The rear end of an electric motor needs a cover that holds the second bearing and gives the brake something to rub on. Yearly need: 240.

Datum: rear face of the motor's housing; heights count away from the motor.
- Housing: 160 mm across, bore 115.04 mm. Eight M8 screws on a 140 mm circle pass through from behind. Four M3 threads lie on the same circle, midway between neighbouring M8 screws, and must keep the motor shut while it is off its seat.
- Bearing 17 × 30 × 7, pressed on the shaft, its inner side at −2. It must be free to slide, with a wave washer behind it that needs 0.6 mm.
- Shaft behind the bearing: 14 mm.
- Brake: 87 mm across, 4 N m, three M4 screws on a 72 mm circle. Its disc, 63 mm across, rubs directly on this piece, at height 8.
- The motor stands under a cover, in damp air.

The brake's linings run on this piece, so it is steel, C45. Aluminium would wear.

From the bearing's inner side at −2 to the brake's face at 8 the shield is 10 mm thick. The bearing's seat takes 7.6 mm of that, for the ring and its washer, and leaves a 2.4 mm lip to push against. The seat is 30.01 mm, a sliding fit, so the washer can preload both bearings as the motor warms up. A 26 mm hole clears the shaft.

A 115 mm spigot, 2 mm deep, centres the shield in the housing. It is turned in one chucking with the bearing's seat, so that both bearings line up. The flange is 6 mm thick, with eight 9 mm holes and four counterbores that sink the M3 heads. The brake's face is a raised land 116 mm across, with three M4 threads. The steel is zinc plated, except in the bearing's seat and on the middle 64 mm of the brake's face, which are masked. Zinc 0.008 mm thick would close the seat to 29.99 mm and grip the bearing, and under the linings it would smear and make the brake's hold uncertain. The bare seat gets a thin film of grease at assembly, or rust would grip the bearing as well; none may reach the brake's face. The bare face can rust in damp air, so after a long stand the brake's hold and release are tried before work.

The part in CadQuery (millimetres):

```python
"""Swing motor shield. z = 0 is the motor's front mounting face; the brief's datum, the housing's rear face, lies at z = 55."""

import cadquery as cq

BIG = dict(stator=115, gap=87, bore=72, stack=(17, 42), wound=6.5, bearing=(17, 30, 7), length=55, shield=10, brake=(87, 36.3, 72, 14, 5), screw=(4, 45))
BIG_D = 160
BIG_PCD = 140
BIG_REAR_PILOT = 116
SPIGOT = 2
FLANGE_T = 6
WAVE_GAP = 0.6
CLEAR = {3: 3.4, 4: 4.5, 5: 5.5, 6: 6.6, 8: 9, 10: 11, 12: 13.5}
CAP_HEAD = {3: 5.5, 4: 7, 5: 8.5, 6: 10, 8: 13, 10: 16, 12: 18}
PILOT_PLAY = 0.02

SHIELD_SINK = 3.2  # for the screws that keep a motor shut when it is off its seat


def shield_seat(m):
    """The rear bearing floats in it, against a wave washer."""
    seat, width, low = m["bearing"][1] / 2 + 0.005, m["bearing"][2] + WAVE_GAP, m["length"] - SPIGOT
    return [(seat - 2, low + m["shield"]), (seat - 2, low + width), (seat, low + width), (seat, low + 0.4), (seat + 0.4, low)]


def big_shield_profile():
    front, rear, r, z = BIG["stator"] / 2, BIG_REAR_PILOT / 2 - PILOT_PLAY, BIG_D / 2, BIG["length"]
    back, top = z + FLANGE_T, z + FLANGE_T + SPIGOT
    return [(front - 0.5, z - SPIGOT), (front, z + 0.5 - SPIGOT), (front, z), (r - 0.5, z), (r, z + 0.5), (r, back - 0.5), (r - 0.5, back), (rear, back), (rear, top - 0.5), (rear - 0.5, top), *shield_seat(BIG)]


m = BIG

back = m["length"] + FLANGE_T
shield = (
    cq.Workplane("XZ")
    .polyline(big_shield_profile())
    .close()
    .revolve(360, (0, 0, 0), (0, 1, 0))
)
shield = (
    shield.copyWorkplane(cq.Workplane("XY", origin=(0, 0, back)))
    .polarArray(BIG_PCD / 2, 22.5, 360, 8)
    .hole(CLEAR[8])
)
shield = (
    shield.copyWorkplane(cq.Workplane("XY", origin=(0, 0, back + SPIGOT)))
    .polarArray(m["brake"][2] / 2, 60, 360, 3)
    .hole(m["screw"][0])
)
shield = (
    shield.copyWorkplane(cq.Workplane("XY", origin=(0, 0, back)))
    .polarArray(BIG_PCD / 2, 45, 360, 4)
    .cboreHole(CLEAR[3], CAP_HEAD[3] + 1.5, SHIELD_SINK)
)

result = shield
```
